If a limit switch fails, the lifting drive of a measuring head runs on to the end of its screw. A buffer must cushion it there. One design is to serve both ends: 240 a year, two per machine.

- Each buffer is glued to a bearing block with a 16 mm hole round the 8 mm screw: at the top to the block's underside, at the bottom to its upper face. The block's nearest edge is 14 mm from the screw's axis.
- Top: the head's yoke is 6 mm from the block at the end of its working travel and must be stopped after 2 mm more. It pushes with up to 340 N.
- Bottom: the yoke lands on the block itself, with legs 29 mm apart that must pass the buffer. The nut holder is then 4.5 mm above the block and can sink 0.75 mm further before its keeper screws pull tight. The buffer must stop it first, against 85 N.
- Speed is 2 mm/s. Grease from the screw may reach the ring.

Both ends can share one ring if its height suits both. The top asks for 6 − 2 = 4 mm. At the bottom it must be under 4.5 mm, and over 3.75 mm by as much as the ring sinks under 85 N. Polyurethane of 90 Shore A has a modulus of about 20 MPa, and outside the block's hole it sinks 85 / (π/4 x (24² − 16²)) / 20 x 4 = 0.07 mm. So anything between 3.82 and 4.5 mm works there, and 4 mm stops the nut holder after 0.57 mm, before the keeper screws pull tight.

At the top 340 N sinks the same ring by 340 / (π/4 x (24² − 16²)) / 20 x 4 = 0.27 mm. Alone it stops the yoke only after 2.27 mm, which misses the 2 mm. So the top ring must be glued on over a 0.5 mm steel shim, 24 mm outside with a 16 mm hole, which is itself glued to the block. The yoke then stops after 6 − 0.5 − 4 + 0.27 = 1.77 mm. The bottom ring gets no shim.

A flat ring can be laser-cut from 4 mm sheet, so no mould is needed for 240 a year. I take polyurethane, because it withstands grease. It must be of 90 Shore A: at 60 Shore A the ring would sink nearly 0.4 mm, and the keeper screws would pull tight. The sheet must measure at least 3.85 mm; with the shim, the yoke then still stops after 6 − 0.5 − 3.85 + 0.26 = 1.91 mm at the top.

The outside is 24 mm. That leaves 2 mm to the block's nearest edge and 2.5 mm to each of the yoke's legs. The 13 mm hole stands 2.5 mm off the screw, so the ring can bulge inward under load without rubbing on the thread.

The block supports the ring only outside its own 16 mm hole. There the hardest push gives 340 / (π/4 x (24² − 16²)) = 1.4 MPa. At 2 mm/s there is hardly any impact to absorb, so a thin ring is enough.

CAD program (FreeCAD, mm):

```python
"""End buffer."""

import FreeCAD as App
import Part
from FreeCAD import Vector

BUFFER_HOLE = 13
BUFFER_D = 24
BUFFER_H = 4

inside = BUFFER_HOLE
outside = BUFFER_D
height = BUFFER_H

ring = Part.makeCylinder(outside / 2, height)
ring = ring.cut(Part.makeCylinder(inside / 2, height))

result = ring
Part.show(result)
```
